- Closes the underside of a range finder's housing on a drone, and carries the range finder.
- Housing: open below, 56 x 56 mm outside with 3 mm corners. Its screw posts stand on a 47 mm square about the centre, for 2.9 mm thread-forming screws.
- Range finder: 25 g, 32 x 38 mm foot, centred. It has two M3 threads, 10 mm deep, 12 mm either side of the centre across its line of sight, and takes M3 x 10 screws.
- The sensor goes in with the lid and looks out through windows in the housing.
- Paint mist and vibration; no other load.
- 40 a year.

Carrying 25 g asks for little, so this stays a flat plate. It is printed in PA12 powder and dyed; 40 a year don't pay for a tool.

At 2 mm thick it leaves 8 mm of each M3 x 10 screw in the sensor's 10 mm threads, so the screws can't bottom. The outline follows the housing, 56 mm square with 3 mm corners, and leaves no ledge for paint to gather on.

All six holes are 3.4 mm. That clears the 2.9 mm screws in the corners and the M3 screws in the middle, with 2.8 mm of edge left at the corners. The play lets the sensor turn by about 1 degree on the lid, and the lid by 0.4 degree on the housing. Against a wall that it faces squarely, that changes the range by about 0.03 %, so no locating pins are needed.

The model, in CadQuery:

```python
"""Lidar lid. Its centre lies at x = -8, not at the origin; the range finder stands on its upper face, z = 0, and looks along x."""

import cadquery as cq

M3_CLEAR = 3.4
HOUSING_X = -8
HOUSING_SIZE = (56, 56, 33)
HOUSING_WALL = 2
HOUSING_SCREW = 23.5
LIDAR_SCREW_Y = 12
HOUSING_SCREWS = [(HOUSING_X + x * HOUSING_SCREW, y * HOUSING_SCREW) for x in (-1, 1) for y in (-1, 1)]
LIDAR_SCREWS = [(HOUSING_X, side * LIDAR_SCREW_Y) for side in (-1, 1)]


def make_lidar_lid():
    return (
        cq.Workplane("XY")
        .center(HOUSING_X, 0)
        .rect(*HOUSING_SIZE[:2])
        .extrude(-HOUSING_WALL)
        .edges("|Z")
        .fillet(3)
        .cut(
            cq.Workplane("XY")
            .pushPoints(HOUSING_SCREWS + LIDAR_SCREWS)
            .circle(M3_CLEAR / 2)
            .extrude(-HOUSING_WALL)
        )
    )


result = make_lidar_lid()
```
